- Bonds a clear 208 x 50 mm front film, corner radius 0.8 mm, to the flat floor of a plastic bezel, and seals the panel against wet gloves and 70% ethanol.
- Datum: centre of the film; u across, v up.
- Six round raised keys in the film, 12 mm across, at v = -16 and u = ±12.5, ±32.5, ±52. Each moves 0.3 mm and must stay free.
- Two four-digit displays centred at u = ±32, v = 6.5. Each is 50.3 mm wide, with digits 14.2 mm high that must be seen clearly.
- Three lamps at (-64, 10.5), (-64, 3) and (64, 10.5), each seen through 3 mm.
- The film must lie flat, with no step at its edge.
- Quantity: 1,500 a year.

A continuous bond round every opening is what seals this panel, so the adhesive is one sheet of double-sided PET tape, 0.2 mm thick, with the film's own outline. The PET core keeps the cut sheet in shape while it is laid.

Each key gets a 13 mm square window with 1.5 mm corners. That leaves 0.5 mm beside the 12 mm key, so the film can flex without pulling on glue. The display windows are 50.3 x 16 mm and clear the 14.2 mm digits by 0.9 mm above and below. The lamps get 3 mm holes.

A steel-rule die cuts it in one stroke. The narrowest web, between the keys and the lower edge, is 2.5 mm, enough to handle and to seal.

The part in build123d (millimetres):

```python
"""Overlay adhesive. Double-sided tape that bonds the film all round its keys, digits and lamps, and leaves these free."""

from build123d import *

OVERLAY_W = 208
OVERLAY_H = 50
OVERLAY_R = 0.8
KEY = 13
KEY_R = 1.5
KEY_V = -16
KEYS = [(u, KEY_V) for u in (-52, -32.5, -12.5, 12.5, 32.5, 52)]
DISPLAYS = [(-32, 6.5), (32, 6.5)]
DISPLAY_W = 50.3
SIGHT_H = 16
SIGHT_R = 0.8
LAMPS, LAMP_D = [(-64, 10.5), (-64, 3), (64, 10.5)], 3
ADHESIVE = 0.2

with BuildPart() as tape:
    with BuildSketch():
        RectangleRounded(OVERLAY_W, OVERLAY_H, OVERLAY_R)
        with Locations(*KEYS):
            RectangleRounded(KEY, KEY, KEY_R, mode=Mode.SUBTRACT)
        with Locations(*DISPLAYS):
            RectangleRounded(DISPLAY_W, SIGHT_H, SIGHT_R, mode=Mode.SUBTRACT)
        with Locations(*LAMPS):
            Circle(LAMP_D / 2, mode=Mode.SUBTRACT)
    extrude(amount=ADHESIVE)

result = tape.part
```
